- The tread under the operator's foot on a hydraulic lifting table. The sole presses it to pump; the toe lifts it from below to lower the table.
- It spans two pedal arms and ties them together, so that they move as one.
- Arms: 6 mm plates, inner faces 108 mm apart, each with a 9 mm hole on the tread's axis. Their ends are round, 24 mm across.
- Load: a 100 kg person standing on it, 981 N, at any point along its length.
- Weight: a light spring returns the pedal. It can lift a tread of about 200 g (estimate, to be tested).
- Surroundings: work boots, grinding dust, some weld spatter.
- Yearly need: 1,000.

The return spring decides the material. In aluminium this bar weighs about 105 g; in steel the same bar would weigh about 305 g, and the pedal might stay down.

Strength is no problem. With 981 N in the middle of 108 mm, the bending moment is 981 x 108 / 4 = 26.5 Nm. On a 22 mm round that gives 26,500 / 1,045 mm³ = 25 MPa.

The shape is a plain round bar, cut to length and tapped on the lathe:

- 22 mm across, so it stays within the arms' 24 mm ends and has no edges against sole or toe.
- 108 mm long, with flat ends that the arms are clamped against.
- An M8 thread 20 mm deep in each end. An M8 x 20 screw through the 6 mm arm engages 14 mm, or 1.75 diameters, which suits a steel screw in aluminium.

Hard anodising, 40 µm thick, resists wear from boots and grit. The threads are plugged while it is done: about half the layer grows outward, which would narrow them by 4 x 0.02 = 0.08 mm on the pitch diameter, and the screws could jam.

The model, in build123d:

```python
"""Tread."""

from build123d import *

SIDES = (-1, 1)
PEDAL_Y = 54
TREAD_D = 22


def rod(d, z0, z1, mode=Mode.ADD, at=(0, 0), plane=Plane.XY):
    """A round from z0 to z1 along the plane's normal, in the part that is being built."""
    with Locations(plane), Locations((*at, (z0 + z1) / 2)):
        Cylinder(d / 2, abs(z1 - z0), mode=mode)


def bore(d, z0, z1, at=(0, 0), plane=Plane.XY):
    rod(d, z0, z1, Mode.SUBTRACT, at, plane)


COARSE = {4: 0.7, 5: 0.8, 6: 1, 8: 1.25, 12: 1.75}


def tapped(m, z, depth, at=(0, 0)):
    """A blind thread from z, drilled three pitches deeper; a negative depth goes down."""
    bore(m, z, z + depth, at)
    bore(round(m - COARSE[m], 1), z, z + depth + (3 if depth > 0 else -3) * COARSE[m], at)


with BuildPart() as p:
    rod(TREAD_D, -PEDAL_Y, PEDAL_Y)
    for s in SIDES:
        tapped(8, s * PEDAL_Y, -s * 20)

result = p.part
```
